Inside the cap of a kettle heater, a cable 9 to 11 mm thick must be held so that a 100 N pull never reaches its terminals. The support stands in a round steel collar, 45 mm in bore and 8 mm deep; its floor is the datum. Six live studs stand on a 32 mm circle, 60 degrees apart, with metal out to 4.5 mm from each stud's centre between 12 and 23 mm above the floor, and they need 3 mm of air to anything earthed. A live link 9 mm wide runs along that circle from the first stud through the second to the third, 16 to 17 mm above the floor, and needs the same air. The cable runs on the collar's axis, and a flat bar 8 mm wide is drawn against it by two M3 screws 24 mm apart. The cap closes the space 39.5 mm above the floor. Yearly need: 5,000.

The pull has to reach the collar past live studs, so I use a bridge with two slim legs, each standing midway between two studs. The link leaves only one opposite pair of gaps free, between studs 3 and 4 and between studs 6 and 1, and the legs must stand there: in a bridged gap a leg would touch the link. At 3.5 mm wide, the legs keep 4.2 mm from live metal.

It is one piece of 2 mm 304 sheet, laser cut, formed, then drilled and tapped. The legs spring into the 45 mm bore and are brazed over the collar's depth. Two millimetres of sheet give the M3 screws four threads.

The beam is 8 mm high and tops out at 38.5 mm, 1 mm under the cap. Its middle is formed into a cradle of 5.5 mm radius, half the thickest cable, so that cable lies on the axis and a 9 mm one 1 mm off it. Under 100 N the beam bends with 100 × 41.5 / 4 = 1,040 N mm on a section modulus of 21 mm3, about 50 MPa.

The part in CadQuery (millimetres):

```python
"""Cord yoke."""

from math import cos, radians, sin
import cadquery as cq

COLLAR_BORE = 45
GRIP_T, GRIP_W, GRIP_CORNER = 2, 8, 2  # sheet of yoke and bar
YOKE_H, YOKE_LEG = 38.5, 3.5
CRADLE_R, CRADLE_ANGLE = 5.5, 60  # the thickest cable lies in it on the collar's axis
CRADLE_FLANK = ((CRADLE_R + GRIP_T / 2) * cos(radians(CRADLE_ANGLE)) - 1.5 * GRIP_T * (1 - cos(radians(CRADLE_ANGLE)))) / sin(radians(CRADLE_ANGLE))
GRIP_M = 3
GRIP_PITCH = 24
GRIP_HOLES = [(side * GRIP_PITCH / 2, YOKE_H - GRIP_W / 2) for side in (1, -1)]

# centre of the knee between flank and flat sheet
KNEE_X = 1.5 * GRIP_T
KNEE_Y = (CRADLE_R + GRIP_T / 2 + KNEE_X) * sin(radians(CRADLE_ANGLE)) + CRADLE_FLANK * cos(radians(CRADLE_ANGLE))


def cradle_point(radius, angle):
    return radius * cos(radians(angle)), radius * sin(radians(angle))


def knee_point(radius):  # where the flank runs into the knee
    x, y = cradle_point(radius, CRADLE_ANGLE)
    return KNEE_X - x, KNEE_Y - y


def yoke_outline(width):  # a beam on two legs
    beam = (
        cq.Workplane("YZ")
        .center(0, YOKE_H / 2)
        .rect(width, YOKE_H)
        .extrude(2 * CRADLE_R, both=True)
        .edges("|X and >Z")
        .fillet(GRIP_CORNER)
    )
    gap = (
        cq.Workplane("YZ")
        .center(0, (YOKE_H - GRIP_W) / 2)
        .rect(width - 2 * YOKE_LEG, YOKE_H - GRIP_W)
        .extrude(2 * CRADLE_R, both=True)
        .edges("|X and >Z")
        .fillet(GRIP_CORNER)
    )
    return beam.cut(gap)


# half of the bent sheet, then the other half
sheet = (
    cq.Workplane("XY")
    .moveTo(CRADLE_R + GRIP_T, 0)
    .threePointArc(
        cradle_point(CRADLE_R + GRIP_T, CRADLE_ANGLE / 2),
        cradle_point(CRADLE_R + GRIP_T, CRADLE_ANGLE),
    )
    .lineTo(*knee_point(KNEE_X - GRIP_T / 2))
    .tangentArcPoint((GRIP_T / 2, KNEE_Y), relative=False)
    .lineTo(GRIP_T / 2, COLLAR_BORE / 2)
    .lineTo(-GRIP_T / 2, COLLAR_BORE / 2)
    .lineTo(-GRIP_T / 2, KNEE_Y)
    .tangentArcPoint(knee_point(KNEE_X + GRIP_T / 2), relative=False)
    .lineTo(*cradle_point(CRADLE_R, CRADLE_ANGLE))
    .tangentArcPoint((CRADLE_R, 0), relative=False)
    .close()
    .extrude(YOKE_H)
    .mirror("XZ", union=True)
)

holes = (
    cq.Workplane("YZ")
    .pushPoints(GRIP_HOLES)
    .circle(GRIP_M / 2)
    .extrude(2 * CRADLE_R, both=True)
)

result = sheet.intersect(yoke_outline(COLLAR_BORE)).cut(holes)
```
